A vacuum pump has four equal threaded openings, and its lines use two. This part shuts the other two, and the user moves it when the lines are moved.
- Opening: M27 × 1.5, 13.5 mm deep, in a spot face 41 mm across.
- An O-ring 30 × 2 mm lies in a groove in that face, 30 to 35 mm across and 1.5 mm deep.
- Any plug may have to seal either side of the pump: vacuum down to 0.0005 mbar, or exhaust at up to 0.5 bar above the room.
- It must come out with a flat blade.
- It meets air, water vapour and oil mist, and may not shed particles into the vacuum.
- Two go into each pump, so 8,000 are made a year.

Vacuum presses the plug on to its seat with 0.1 N/mm² × 962 mm² = 96 N, taken over the 35 mm circle. Exhaust pressure pushes it out with half of that, 48 N, which the thread carries easily on 7 mm, or 4.7 turns.

I turn it from solid stainless 304. Water vapour does not rust it, and it needs no plating that could flake into the vacuum. It is cleaned for vacuum afterwards.

The head is 38 mm across: it covers the O-ring groove by 1.5 mm all round and fits inside the spot face. It closes metal to metal, so the groove alone sets the squeeze, from 2 to 1.5 mm, or 25%. Under the head the stub is relieved to 24.8 mm for 3 mm, below the thread's root, so the head seats flat. A slot 1.5 mm wide and 1.2 mm deep takes the blade.

CAD program (FreeCAD, mm):

```python
"""Side plug."""

import FreeCAD as App
import Part
from FreeCAD import Vector

PORT_M = 27
PORT_THREAD_L = 11
SIDE_PLUG_D, SIDE_PLUG_T = 38, 2.5
PLUG_SLOT = (1.5, 1.2, (-13, 0), (13, 0), 2.5)  # width, depth, start, end, level


def groove(width, depth, start, end, level):
    """A round-ended slot along x, from its level down."""
    a, b = Vector(*start, level), Vector(*end, level)
    across, along = Vector(0, width / 2, 0), Vector(width / 2, 0, 0)
    outline = Part.Wire([
        Part.LineSegment(a - across, b - across).toShape(),
        Part.Arc(b - across, b + along, b + across).toShape(),
        Part.LineSegment(b + across, a + across).toShape(),
        Part.Arc(a + across, a - along, a - across).toShape(),
    ])
    return Part.Face(outline).extrude(Vector(0, 0, -depth))


def turned(profile):
    """Revolves (radius, z) points about z."""
    points = [Vector(x, 0, z) for x, z in profile]
    face = Part.Face(Part.makePolygon(points + points[:1]))
    return face.revolve(Vector(0, 0, 0), Vector(0, 0, 1), 360)


STUB = [(PORT_M / 2 - 1, -PORT_THREAD_L), (PORT_M / 2, 1 - PORT_THREAD_L), (PORT_M / 2, -3), (PORT_M / 2 - 1.1, -3), (PORT_M / 2 - 1.1, 0)]

r = SIDE_PLUG_D / 2
plug = turned([(0, -PORT_THREAD_L), *STUB, (r, 0), (r, SIDE_PLUG_T - 0.3), (r - 0.3, SIDE_PLUG_T), (0, SIDE_PLUG_T)])

result = plug.cut(groove(*PLUG_SLOT))
Part.show(result)
```
